We need a cover for the lower end of a stepped cylinder in a hydraulic motor. The piston in it sets the motor's displacement, and oil at working pressure, up to 400 bar, always stands under it. The cover must also pass that oil from a supply hole beside the cylinder into the cylinder.

Datum is the cylinder's axis on the seat, seen from below with the motor's rear up the page. The cylinder is 28 mm. The 6 mm supply hole lies 34 mm up. The piston comes within 2 mm of the seat in normal use. The end housing offers four M14 threads at 62 x 69 mm, and an 8 mm dowel 34 mm right and 14 mm up, which stands 8 mm proud.

Mineral oil from -20 to 80 °C inside; mud and wash-down outside. 3,000 a year.

Two openings share the same oil, so one seal can surround both. The O-ring groove is a long loop, 43.2 mm wide outside with 22 mm straight sides. It encloses 2,416 mm², and 400 bar pushes the cover off with 97 kN. This force acts 11 mm above the middle of the four M14 screws, so the upper two take 97 kN x (34.5 + 11) / 69 / 2 = 32 kN each, and the lower two 17 kN each.

A channel 8 mm wide and 4 mm deep joins the supply hole to the cylinder. Its 32 mm² exceeds the hole's 28 mm², and it keeps the way open when the piston is only 2 mm off the seat.

The cover is 25 mm thick. Counting only the 21 mm left behind the channel, bending between the screw rows is about 48 kN x 21 mm / (95 x 21² / 6 mm³) = 145 MPa. Ductile iron carries that, and sand casting gives the block with 1.5° draft. The seat, groove, holes and screw faces are milled.

An 8.5 mm hole, 10 mm deep, takes the dowel. It is off centre, so the cover cannot go on turned round, with its channel missing the supply.

CAD program (FreeCAD, mm):

```python
"""Bottom cover."""

import math
import FreeCAD as App
import Part
from FreeCAD import Vector

DRAFT = 1.5
SPOT_HEIGHT = 12
M14_HOLE = 15
M14_SPOT = 26
GALLERY = 34
KEY_AT = (34, 14)  # a dowel lets the cover go on one way only
KEY_HOLE = (8.5, 10)
GROOVE_WIDTH = 3.2
GROOVE_DEPTH = 2
COVER_RING = (40, 22)
COVER_RING_Y = 11
CONTROL_SIZE = (89, 95)
CONTROL_CORNER = 13
CONTROL_SCREWS = (62, 69)
COVER_THICK, COVER_SEAT, CHANNEL = 25, 23, (8, 4)
UP = Vector(0, 0, 1)


def tan(a):
    return math.tan(math.radians(a))


def grid(size):
    return [(i * size[0] / 2, j * size[1] / 2) for i, j in ((1, 1), (-1, 1), (-1, -1), (1, -1))]


def rounded_rectangle(size, corner, z):
    centres = grid((size[0] - 2 * corner, size[1] - 2 * corner))
    arcs = [Part.makeCircle(corner, Vector(x, y, z), UP, 90 * i, 90 * i + 90) for i, (x, y) in enumerate(centres)]
    edges = []
    for i, arc in enumerate(arcs):
        edges += [Part.makeLine(arcs[i - 1].Vertexes[-1].Point, arc.Vertexes[0].Point), arc]
    return Part.Wire(edges)


def pad(size, corner, top, edge):
    """A cast block with draft, round corners and a rounded top edge."""
    less = top * tan(DRAFT)
    block = Part.makeLoft([
        rounded_rectangle(size, corner, 0),
        rounded_rectangle((size[0] - 2 * less, size[1] - 2 * less), corner - less, top),
    ], True, True)
    return block.makeFillet(edge, [e for e in block.Edges if e.CenterOfMass.z > top - 0.01])


def slot(start, end, width, depth):
    """A slot along y between two arc centres, from z = 0 up."""
    r = width / 2
    outline = Part.Wire([
        Part.makeLine(Vector(r, start, 0), Vector(r, end, 0)),
        Part.makeCircle(r, Vector(0, end, 0), UP, 0, 180),
        Part.makeLine(Vector(-r, end, 0), Vector(-r, start, 0)),
        Part.makeCircle(r, Vector(0, start, 0), UP, 180, 360),
    ])
    return Part.Face(outline).extrude(Vector(0, 0, depth))


def race(across, straight, width, y):
    """An O-ring groove with two straight sides along y."""
    start, end = y - straight / 2, y + straight / 2
    outer = slot(start, end, across + width, GROOVE_DEPTH)
    return outer.cut(slot(start, end, across - width, GROOVE_DEPTH))


cover = pad(CONTROL_SIZE, CONTROL_CORNER, COVER_THICK, 1.5)
cover = cover.cut(race(*COVER_RING, GROOVE_WIDTH, COVER_RING_Y))
# leads the gallery's oil under the stroking piston
cover = cover.cut(slot(0, GALLERY, *CHANNEL))

for x, y in grid(CONTROL_SCREWS):
    cover = cover.cut(Part.makeCylinder(M14_SPOT / 2, SPOT_HEIGHT, Vector(x, y, COVER_SEAT)))
    cover = cover.cut(Part.makeCylinder(M14_HOLE / 2, COVER_SEAT + 2, Vector(x, y, -1)))
cover = cover.cut(Part.makeCylinder(KEY_HOLE[0] / 2, KEY_HOLE[1] + 1, Vector(*KEY_AT, -1)))

result = cover
Part.show(result)
```
